Seal the control box of an outdoor machine against rain, washing water, dust and oil mist. The cover stands on a flat steel shelf, 3 mm thick. Datum is the box's middle, x across, y along. The cover's side flanges lie flat above the shelf from x = 87 to 109 mm on both sides; its end plates, 2 mm thick, stand on edge with their outer faces at y = 110 and -110. Four M6 screws sit at x = +/-99, y = +/-80. Round each, a washer 12 mm across and 1.6 mm thick sets the gap between cover and shelf. Cable nuts on the shelf inside the box reach out to x = 76 and y = 96. Outside it, the lip of a cable grommet, 2 mm thick, lies on the shelf from x = 83 to 141 and from y = 114 to 146. The cover comes off for service. 80 a year.

The gasket is soft closed-cell NBR sponge, 3 mm thick. The washers fix the gap at 1.6 mm, so at the screws it is squeezed by 1.4 mm, nearly half, however hard they are pulled. NBR stands the oil mist.

Between the screws, 160 mm apart, a solid 2 mm sheet would not seal. Solid NBR needs about 1 MPa to be squeezed by a fifth, or 22 N on each millimetre of the 22 mm flange. That would bow a strip of the shelf 100 mm wide by 4 mm, ten times the 0.4 mm of squeeze, so the shelf would give way and the rubber would hardly be pressed. The sponge, at about 0.1 MPa, bows the same strip by 0.4 mm, and 1 mm of its 1.4 mm squeeze remains.

The gasket is one closed frame, 222 x 226 mm outside. It reaches 2 mm beyond the flanges and 3 mm beyond the end plates, so the narrow plate edges always land on rubber. It ends at y = 113, 1 mm clear of the grommet's lip; with 5 mm beyond the end plates it would overlap the lip by 1 mm and could not lie flat there. Its window is 156 x 206 mm, which clears the cable nuts by 2 mm across and 7 mm along.

Four 12.5 mm holes pass the washers. Between each hole and the start of the flange's flat nearly 6 mm of rubber remains, so the screws lie outside the seal. It is a flat shape with 6 mm corners, cut from sheet without a mould.

The model, in FreeCAD:

```python
"""Control gasket."""

import FreeCAD as App
import Part
from FreeCAD import Vector

SIDES = (1, -1)  # left, right
WASHER_M6 = (6.4, 12, 1.6)
BOX = (170, 220, 120)
BOX_FOOT = 24
GASKET_T = 3  # soft closed-cell NBR sponge
BOX_SCREWS = [(s * (BOX[0] / 2 + 14), y) for s in SIDES for y in (-80, 80)]


def rounded_plate(width, height, radius):
    plate = Part.makeBox(width, height, GASKET_T, Vector(-width / 2, -height / 2, 0))
    corners = [e for e in plate.Edges if e.BoundBox.ZLength > GASKET_T / 2]
    return plate.makeFillet(radius, corners)


def holes(centres, diameter):
    return [Part.makeCylinder(diameter / 2, GASKET_T, Vector(x, y, 0)) for x, y in centres]


def window(u, v, width, height, radius=10):
    return rounded_plate(width, height, radius).translated(Vector(u, v, 0))


gasket = rounded_plate(BOX[0] + 2 * BOX_FOOT + 4, BOX[1] + 6, 6)  # ends 1 mm short of the grommet's lip
gasket = gasket.cut(window(0, 0, BOX[0] - 14, BOX[1] - 14, 6))
gasket = gasket.cut(holes(BOX_SCREWS, WASHER_M6[1] + 0.5))  # for washers that stop the squeeze at 1.4 mm

result = gasket
Part.show(result)
```
